Work is bolted to this disc, which a worm wheel turns on a milling machine's rotary base. Heights are from the base's sole. The base offers a 45 mm bore from 12 to 36 mm and a flat bearing rim at 48 mm, from 56 to 75 mm radius. The wheel has a 54 mm bore, 4.5 mm deep, and four M5 screws on a 66 mm circle; it hangs under the disc. A retaining plate is screwed to the lower end by four M5 screws on a 32 mm circle; four set screws in the plate bear on the spigot's end and hold the plate 0.03 mm clear of the base's face at 12 mm. Two clamps with lips 3.6 mm thick reach in to 69.3 mm radius and press down at 62 mm, each with 2.3 kN. The top may lie at most 90 mm up. It must take M8 T-bolts for 10 mm slots (DIN 650) and Morse taper 2 arbors with a drawbar, carry 40 kg, and show whole degrees on its edge. 1,500 are needed a year.

Cast iron slides well on the base's iron rim and machines cleanly, so a sand-cast blank is turned, milled and ground. Spigot, underside and wheel register are finished in one chucking, so the wheel runs true to the spigot. The spigot is 44.97 mm, for 0.03 mm play; the register is 54.04 mm, a light press in the wheel.

The top lies at 85 mm, under the 90 mm allowed. Three T-slots, 17 mm deep and open at the edge, leave 10 mm of iron over the bolt heads. Their floors are at 68 mm and the clamp groove ends at 66 mm, which leaves 2 mm of iron between them. A tightened T-bolt's head, 6 mm high, reaches down to 69 mm and the clamps' lips reach up to 65.6 mm, so the head passes 3.4 mm above them. A top at 80 mm would be too low: the slots would open into the groove and the head would reach down to 64 mm, 1.6 mm below the top of the lips, so a head that stands out past 69.3 mm radius would strike a clamp as the table turns.

The taper is cut straight into the disc and runs through for the drawbar. An oiler in the top feeds a groove round the spigot through a slanting hole. The edge has 360 ticks, and four rings in the top help to place work.

CAD program (FreeCAD, mm):

```python
"""Table."""

import FreeCAD as App
import Part
from FreeCAD import Vector
from math import radians, tan

EDGE = 0.5
PLAY = 0.03                     # running fits, taken off the shaft
TIGHT = 0.04                    # the wheel's press fit, added to its register
PITCH = {3: 0.5, 4: 0.7, 5: 0.8, 6: 1, 8: 1.25, 10: 1.5, 16: 1}
SCREWS, SCREW_TURN = 4, 45      # on each bolt circle
TABLE_R = 75
TOP_Z = 85                      # keeps the T-slots, and the bolt heads in them, above the clamps' lips
RIM_Z = 48
GROOVE_R, GROOVE_Z, GROOVE_W = 69, 62, 4
RINGS, RING_W = (23, 36.5, 50, 63.5), 2
SLOTS, SLOT_END, SLOT_EDGE = 3, 29, 1.2
THROAT, HEAD_W, HEAD_H, SLOT_DEPTH = 10, 17, 7, 17  # T-slot 10, DIN 650
MT2_D, MT2_TAPER = 17.78, 0.04995                   # Morse taper 2, DIN 228
SPIGOT_D, SPIGOT_Z, REGISTER_D, REGISTER_Z = 45, 12.5, 54, 43
WHEEL_THREAD, PLATE_THREAD = 9, 11
OILER_R, OILER_TURN, OILER_WELL, OILER_SINK = 24.5, -66, 11, 4
OILER_D, OILER_L, OILWAY_D = 6, 6, 3
SLANT_D, SLANT_TILT, SLANT_L, SPIGOT_OIL_Z, SPIGOT_OIL_W, CROSS_L = 4, 10, 52, 30, 4, 6
TICK_W, TICK_DEPTH = 0.2, 0.15
TABLE_TICKS = (6, 3, 3, 3, 3, 4.5, 3, 3, 3, 3)      # lengths over ten degrees
WHEEL_PCD = 66
PLATE_PCD = 32

ORIGIN, X, Y, Z = Vector(0, 0, 0), Vector(1, 0, 0), Vector(0, 1, 0), Vector(0, 0, 1)
XZ = App.Placement(ORIGIN, App.Rotation(X, 90))


def chamfered(points):
    """The corners of an outline; a third number chamfers that corner."""
    out = []
    for k, point in enumerate(points):
        here = Vector(point[0], point[1], 0)
        if len(point) == 2:
            out.append(here)
        else:
            for j in (k - 1, (k + 1) % len(points)):
                way = Vector(points[j][0], points[j][1], 0) - here
                way.normalize()
                out.append(here + way * point[2])
    return out


def section(points, plane=XZ):
    """A closed outline on a plane; on XZ it is the (radius, z) section of a turned piece."""
    corners = [plane.multVec(corner) for corner in chamfered(points)]
    return Part.Face(Part.makePolygon(corners + corners[:1]))


def turned(points):
    """A piece turned about Z from its (radius, z) section."""
    return section(points).revolve(ORIGIN, Z, 360)


def tilted(r, turn, z, tilt=0):
    """A place at a radius, turned about Z, with its z tilted outward."""
    return App.Placement(ORIGIN, App.Rotation(Z, turn)) * App.Placement(Vector(r, 0, z), App.Rotation(Y, tilt))


def radial(r, turn, z):
    """A place on a cylinder, with its z pointing outward."""
    return tilted(r, turn, z, 90)


DOWN = 180


def bolt_circle(d, z, turn=SCREW_TURN):
    """The places of the screws on a face that looks down."""
    return [tilted(d / 2, turn + k * 360 / SCREWS, z, DOWN) for k in range(SCREWS)]


def drilled(at, d, depth, thread=0, thread_depth=0, point=140):
    """A hole with its drill point, down from a place; a thread is drawn at its major diameter."""
    mouth = [(thread / 2, 1), (thread / 2, -thread_depth), (d / 2, -thread_depth)] if thread else [(d / 2, 1)]
    hole = turned([(0, 1), *mouth, (d / 2, -depth), (0, -depth - d / 2 / tan(radians(point / 2)))])
    return hole.transformed(at.toMatrix())


def tapped(at, m, depth):
    """A blind tapped hole, drilled three pitches deeper than its thread."""
    return drilled(at, m - PITCH[m], depth + 3 * PITCH[m], m, depth)


def reamed(at, d, depth):
    return drilled(at, d - 0.2, depth + 1, d, depth)


def tick(r, turn, z):
    """The section of a tick: a vee in a cylinder."""
    vee = (r - TICK_DEPTH, 0), (r + TICK_DEPTH, -TICK_W), (r + TICK_DEPTH, TICK_W)
    return section(vee, App.Placement(Vector(0, 0, z), App.Rotation(Z, turn)))


def ticks(r, z, way, marks):
    """The (angle, length) ticks of a cylinder, from its edge at z, upward or downward by way."""
    return Part.makeCompound([tick(r, turn, z).extrude(Vector(0, 0, way * length)) for turn, length in marks])


TABLE_MARKS = list(enumerate(TABLE_TICKS * (360 // len(TABLE_TICKS))))
SLANT_AT = tilted(OILER_R, OILER_TURN, TOP_Z - OILER_SINK - OILER_L / 2, SLANT_TILT)
CROSS_AT = radial(SPIGOT_D / 2, OILER_TURN, SPIGOT_OIL_Z)


def make_slot():
    """The T-slot along X, with a round inner end."""
    floor, half = TOP_Z - SLOT_DEPTH, THROAT / 2
    plane = App.Placement(Vector(SLOT_END, 0, 0), App.Rotation(Vector(1, 1, 1), 120))
    shape = section([(0, floor), (HEAD_W / 2, floor), (HEAD_W / 2, floor + HEAD_H), (half, floor + HEAD_H),
                     (half, TOP_Z - SLOT_EDGE), (half + SLOT_EDGE, TOP_Z), (0, TOP_Z)], plane)
    side = shape.extrude(Vector(TABLE_R, 0, 0))
    end = shape.revolve(Vector(SLOT_END, 0, 0), Z, 180)
    return side.fuse([side.mirror(ORIGIN, Y), end]).removeSplitter()


def make_table():
    spigot, register, mouth = (SPIGOT_D - PLAY) / 2, (REGISTER_D + TIGHT) / 2, MT2_D / 2
    table = turned([(mouth - MT2_TAPER * (TOP_Z - SPIGOT_Z) / 2, SPIGOT_Z), (spigot, SPIGOT_Z, 1), (spigot, REGISTER_Z), (register, REGISTER_Z, EDGE),
                    (register, RIM_Z), (TABLE_R, RIM_Z), (TABLE_R, GROOVE_Z), (GROOVE_R, GROOVE_Z), (GROOVE_R, GROOVE_Z + GROOVE_W),
                    (TABLE_R, GROOVE_Z + GROOVE_W), (TABLE_R, TOP_Z, 1), (mouth, TOP_Z, 1)])
    for r in RINGS:
        table = table.cut(turned([(r - RING_W / 2, TOP_Z), (r, TOP_Z - RING_W / 2), (r + RING_W / 2, TOP_Z)]))
    slot = make_slot()
    for k in range(SLOTS):
        table = table.cut(slot.rotated(ORIGIN, Z, k * 360 / SLOTS))
    oiler_at = tilted(OILER_R, OILER_TURN, TOP_Z)
    table = table.cut(Part.makeCylinder(OILER_WELL / 2, OILER_SINK, oiler_at.Base - Vector(0, 0, OILER_SINK)))
    table = table.cut(reamed(oiler_at, OILER_D, OILER_SINK + OILER_L + 1))
    # The oilway slants into the spigot, and a cross hole leads it to a groove in the bearing
    for at, d, depth in (SLANT_AT, SLANT_D, SLANT_L), (CROSS_AT, OILWAY_D, CROSS_L):
        table = table.cut(drilled(at, d, depth, point=118))
    low, high = SPIGOT_OIL_Z - SPIGOT_OIL_W / 2, SPIGOT_OIL_Z + SPIGOT_OIL_W / 2
    table = table.cut(turned([(spigot - 0.5, low), (spigot + 0.5, low), (spigot + 0.5, high), (spigot - 0.5, high)]))
    # Screws of the wheel and the retaining plate
    for z, circle, depth in (RIM_Z, WHEEL_PCD, WHEEL_THREAD), (SPIGOT_Z, PLATE_PCD, PLATE_THREAD):
        for at in bolt_circle(circle, z):
            table = table.cut(tapped(at, 5, depth))
    return table.cut(ticks(TABLE_R, RIM_Z, 1, TABLE_MARKS))


result = make_table()
Part.show(result)
```
